Between the wrist and the frame of an artificial hand sits a block that passes on the load and anchors the lower ends of the hand's two covers. It stands on a 36 mm round stub with a 15 mm bore. The frame's sole, 31 × 25.4 mm, lies 3.4 mm above the stub's top, and four M3 screws at ±9 mm in both directions clamp all three. The covers close round it with a 42.6 mm opening. Each is held by one M2 screw, from the front and from the back, 5.8 mm above the stub's top and 5 mm to one side of the axis. There the covers bear at 19 mm from the axis. Six thin wires come up through the middle. A 400 N lean, 88 mm above the sole, must pass through. Make 500 a year.

The clamping load should go straight from sole to stub, so the body is a plain 3.4 mm plate of 7075 with four 3.4 mm holes. The lean, 35 N m, pulls the far screws with roughly 800 N each and otherwise only squeezes the plate.

The plate is 42 mm across, which leaves 0.3 mm a side in the covers' opening, and has two flats 32 mm apart. A pilot 1 mm high and 14.94 mm across centres it in the stub. An 11 mm hole lets the wires through.

Two ears, 6 mm thick, rise in front of the sole and behind it, with 0.3 mm of clearance to it. They give the M2 screws a metal thread at the right height. Milling from bar suits this form: profile and ears are cut from above, and the cross threads are tapped in a jig.

The part in build123d (millimetres):

```python
"""Wrist block. Z = 0 lies 1.6 mm below the stub's top, and the hand's front is toward -Y."""

from build123d import *

CLEAR = {1.6: 1.8, 2: 2.2, 2.5: 2.7, 3: 3.4}
STUB_BORE = 7.5
STUB_TOP = 1.6
STUB_SCREW = 9
BLOCK_R, BLOCK_FLATS, BLOCK_TOP, BLOCK_HOLE, EAR_Y, EAR_TOP = 21, 16, 5, 11, (13, 19), 10
HEEL_SCREW = (5, 7.4)
ALONG_Y = Rot(-90, 0, 0)


def outline(plane, corners):
    """A polygon on a plane; a third number rounds that corner."""
    face = Face(Wire.make_polygon([corner[:2] for corner in corners]))
    for x, y, radius in (corner for corner in corners if len(corner) == 3):
        face = face.fillet_2d(radius, [face.vertices().sort_by_distance((x, y, 0))[0]])
    return plane * face


def slab(plane, corners, start, end, mode=Mode.ADD):
    """Extrudes a polygon between two offsets of its plane."""
    extrude(outline(plane.offset(start), corners), end - start, dir=plane.z_dir, mode=mode)


def block(xs, ys, zs, mode=Mode.ADD, at=Location()):
    slab(Plane(at), rectangle(xs, ys), *zs, mode)


def rectangle(us, vs, radius=None):
    return [(us[i], vs[k], *([radius] if radius else [])) for i, k in ((0, 0), (1, 0), (1, 1), (0, 1))]


def both(size):
    return -size, size


def rod(at, diameter, start, end, mode=Mode.ADD):
    add(Solid.make_cylinder(diameter / 2, end - start, Plane(at).offset(start)), mode=mode)


STUB_SCREWS = [Pos(x, y) for x in both(STUB_SCREW) for y in both(STUB_SCREW)]

with BuildPart() as base:
    rod(Location(), 2 * BLOCK_R, STUB_TOP, BLOCK_TOP)
    block(both(BLOCK_FLATS), both(BLOCK_R + 1), (0, EAR_TOP), Mode.INTERSECT)
    rod(Location(), 2 * STUB_BORE - 0.06, STUB_TOP - 1, STUB_TOP)  # pilot in the stub
    for side in (-1, 1):
        ys = sorted(side * y for y in EAR_Y)
        block((HEEL_SCREW[0] - 3, HEEL_SCREW[0] + 3), ys, (BLOCK_TOP, EAR_TOP))
        rod(Pos(HEEL_SCREW[0], 0, HEEL_SCREW[1]) * ALONG_Y, 2, *ys, Mode.SUBTRACT)
    rod(Location(), BLOCK_HOLE, 0, BLOCK_TOP, Mode.SUBTRACT)
    for place in STUB_SCREWS:
        rod(place, CLEAR[3], 0, BLOCK_TOP, Mode.SUBTRACT)

result = base.part
```
